- Job: carries a stabilised camera between the roll motor behind it and the pitch axis across it.
- Datum: where the two axes cross.
- Roll motor: output face 58 mm behind the datum; four M3 on a 25 mm circle round a 9 mm hollow shaft that carries leads.
- Pitch motor: on the right as seen from the front, with its face 53 mm from the datum; same screws and shaft.
- Pivot: on the left, face at 53 mm, one M3 screw.
- Pitch stop: a 3 mm pin on the camera's side plate, 12 mm from the pitch axis, reaches the yoke on the left. It swings 60° above and below straight ahead and must be stopped within 6° more.
- Camera plate: turns with the camera, which looks from 90° down to 30° up, and overhangs the yoke's left arm. With the camera level, the plate's underside is 32 mm above the pitch axis and its rear edge 30 mm behind it. It must not touch the yoke.
- Roll stop: two hexagon posts, 5.5 mm across flats, stand 30 mm above the roll axis and 13 mm to each side. Roll is 40° each way, and the yoke must meet them within 5° more.
- Load: 0.5 kg at twice gravity, 10 N.
- 120 a year.

A U with three flat mounting faces is natural sheet work: one blank of 2.5 mm 5052, cut flat and bent twice at 4 mm inside radius. At 10 N strength is no issue. What matters is that the faces stand square and the leads pass.

The strip is 20 mm high, which also sets the roll stop. With 10 mm above the axis, its edge meets a post at about 43°. It widens to 36 mm discs round the axes, so that the motor screws have metal about them. Both motor faces have a 9 mm hole for the leads.

The left side has a single 3.4 mm hole for the pivot's screw. Around it runs an arc slot, 3.8 mm wide, on the pin's 12 mm radius. Its centre line ends at 60° each way, and with 0.4 mm of play the pin stops about 2° beyond the working swing. Ends at 63° would stop the pin about 5° beyond, which is too late upward: the camera plate's rear edge lands on the left arm at 3.7° beyond. With the slot at 60° the plate clears the arm by 1.3 mm, and the yoke needs no separate stop for pitch.

CAD program (build123d, mm):

```python
"""Yoke."""

import math
from build123d import *

CLEAR = {2: 2.2, 3: 3.4, 4: 4.5}  # clearance holes by thread
KEY_D = 3
BIG_MOTOR = (46, 18, 25)
MOTOR_PCD = 25
MOTOR_BORE = 9
ARM_T = 2.5
ARM_BEND_R = 4
YAW_ARM_BACK = 83
PITCH_STOP_R = 12
PITCH_STOP_SWING = 60  # ends of the slot's centre line; its play stops the pin 1.9 degrees further on
YOKE_BACK, YOKE_HALF, YOKE_H = YAW_ARM_BACK - BIG_MOTOR[2], 53, 20
CHEEK_R = 17


def polar(r, degrees):
    return r * math.cos(math.radians(degrees)), r * math.sin(math.radians(degrees))


def bolt_circle(d, start=45, count=4):
    return [polar(d / 2, start + 360 * k / count) for k in range(count)]


def motor_holes():
    """The face of a gimbal motor: four M3 round the hollow shaft."""
    with BuildSketch() as holes:
        Circle(MOTOR_BORE / 2)
        with Locations(*bolt_circle(MOTOR_PCD)):
            Circle(CLEAR[3] / 2)
    return holes.sketch


def bend_section():
    """A quarter turn of the gimbal's sheet, between +X and +Y."""
    with BuildSketch() as section:
        Circle(ARM_BEND_R + ARM_T)
        Circle(ARM_BEND_R, mode=Mode.SUBTRACT)
        Rectangle(YOKE_H, YOKE_H, align=Align.MIN, mode=Mode.INTERSECT)
    return section.sketch


def yoke_back():
    with BuildSketch() as back:
        Rectangle(2 * (YOKE_HALF - ARM_BEND_R), YOKE_H)
        Circle(CHEEK_R + 1)
        add(motor_holes(), mode=Mode.SUBTRACT)
    return back.sketch


def yoke_side(driven):
    """About the pitch axis; X runs back to the bend."""
    with BuildSketch() as side:
        Rectangle(YOKE_BACK - ARM_T - ARM_BEND_R, YOKE_H, align=(Align.MIN, Align.CENTER))
        Circle(CHEEK_R + 1)
        if driven:
            add(motor_holes(), mode=Mode.SUBTRACT)
        else:
            Circle(CLEAR[3] / 2, mode=Mode.SUBTRACT)
            with BuildLine(mode=Mode.PRIVATE):
                swing = CenterArc((0, 0), PITCH_STOP_R, 180 - PITCH_STOP_SWING, 2 * PITCH_STOP_SWING)
            SlotArc(swing, KEY_D + 0.8, mode=Mode.SUBTRACT)
    return side.sketch


with BuildPart() as yoke:
    extrude(Plane.XZ.offset(-YOKE_BACK) * yoke_back(), amount=ARM_T, dir=(0, -1, 0))
    for side in (1, -1):
        extrude(Pos(side * (YOKE_HALF - ARM_BEND_R), YOKE_BACK - ARM_T - ARM_BEND_R) * Rot(0, 0, 45 - 45 * side) * bend_section(), amount=YOKE_H / 2, both=True)
        extrude(Plane.YZ.offset(side * YOKE_HALF) * yoke_side(side > 0), amount=ARM_T, dir=(side, 0, 0))

result = yoke.part
```
